Two ball bearings have to sit true in a printed plastic hub, whose own bore is too rough and too soft for a bearing fit. This part goes between them.

Requirements, with z = 0 at the outer bearing's outer face, positive outward:
- Bearings: two stainless 608s, 22 mm outside and 7 mm wide, at z = -25 to -18 and -7 to 0, with a loose spacer between their outer rings. Both go in from the outer end.
- Hub: bore 26.3 mm from z = -27, with a counterbore 31.6 mm across from z = -1.5 to 0.5.
- A cover closes the outer end at z = 0.5. Its spigot, 21.6 mm across, reaches into the sleeve to z = 0.05 and keeps the bearings in.
- Load: the hub pushes outward with 110 N, and this must reach the bearings' outer rings. Across the axle, 72 N.
- The bearings must stay tight up to 50 °C, in dust and salt fog.
- Quantity: 10 a year.

The bearing seat sets the process: it needs a fit within hundredths of a millimetre, so the sleeve is turned. Aluminium 6061-T6 is light and cuts cleanly.

The seat is 21.985 mm, which gives 0.015 mm of interference on a ring of full size. Aluminium grows more than the stainless ring, by about 13 millionths per kelvin: over 22 mm and 30 K that takes 0.009 mm, so about 0.006 mm is left at 50 °C.

That doesn't hold every bearing. A 608 may measure 0.009 mm under 22 mm, and is then 0.003 mm loose at 50 °C; in a seat at the upper limit of N7, 21.993 mm, it is 0.011 mm loose. A press fit alone would so miss the need to stay tight. Both outer rings are therefore also bonded in with high-strength bearing retaining compound, used with its activator and kept off the seals. It fills any gap at assembly, and keeps salt water out of the joint between aluminium and stainless steel.

In the heat, the bond must hold the sleeve to the ring. Stopping its extra growth takes 13 millionths x 30 K x 70,000 N/mm² = 27 N/mm² in the 2 mm wall, which at 11 mm radius pulls on the bond with 27 x 2 / 11 = 5 N/mm². Such compounds hold over 20 N/mm² in shear on steel; if only half of that is counted on aluminium, it is still twice the pull, so the rings stay tight. The price is that a worn bearing can't be pressed out, and the heat that frees the compound would melt the hub: hub and sleeve are changed with it.

The outside is 26 mm, leaving a 2 mm wall and a 0.15 mm gap all round for epoxy. A flange 31 mm across and 2 mm thick sits in the hub's counterbore and takes the outward push on its underside. At the inner end the bore narrows to 18 mm. This 2 mm thick lip bears on the inner bearing's outer ring and carries the push onward.

The seat runs clear from the lip to the outer end, so both bearings and the spacer go in from one side. Edges have 0.4 mm chamfers to lead them in.

CAD program (CadQuery, mm):

```python
"""Bearing sleeve. Bedded in the sintered hub with epoxy; its flange takes the hub's outward thrust."""

import cadquery as cq

HUB_BOSS_END = -27
HUB_FLOOR = 0.5
BEARING_D = 22
BEARING_W = 7
BEARING_PITCH = 18
SEAT_D, SEAT_END = BEARING_D - 0.015, -BEARING_PITCH - BEARING_W  # within N7; at 50 C a full-size 608 keeps 0.006 of it and a small one none, so the rings are bonded too
SLEEVE_D, SLEEVE_THROAT_D, SLEEVE_FLANGE_D, SLEEVE_FLANGE_T, SLEEVE_EDGE = 26, 18, 31, 2, 0.4


def turned(*outline):
    """The solid that an outline of (radius, z) sweeps about z."""
    return cq.Workplane("XZ").polyline(outline).close().revolve(360, (0, 0), (0, 1))


r, flange, seat, throat, under = SLEEVE_D / 2, SLEEVE_FLANGE_D / 2, SEAT_D / 2, SLEEVE_THROAT_D / 2, HUB_FLOOR - SLEEVE_FLANGE_T

result = turned((throat, HUB_BOSS_END), (r - SLEEVE_EDGE, HUB_BOSS_END), (r, HUB_BOSS_END + SLEEVE_EDGE), (r, under), (flange, under), (flange, HUB_FLOOR),
                (seat + SLEEVE_EDGE, HUB_FLOOR), (seat, HUB_FLOOR - SLEEVE_EDGE), (seat, SEAT_END), (throat, SEAT_END))
```
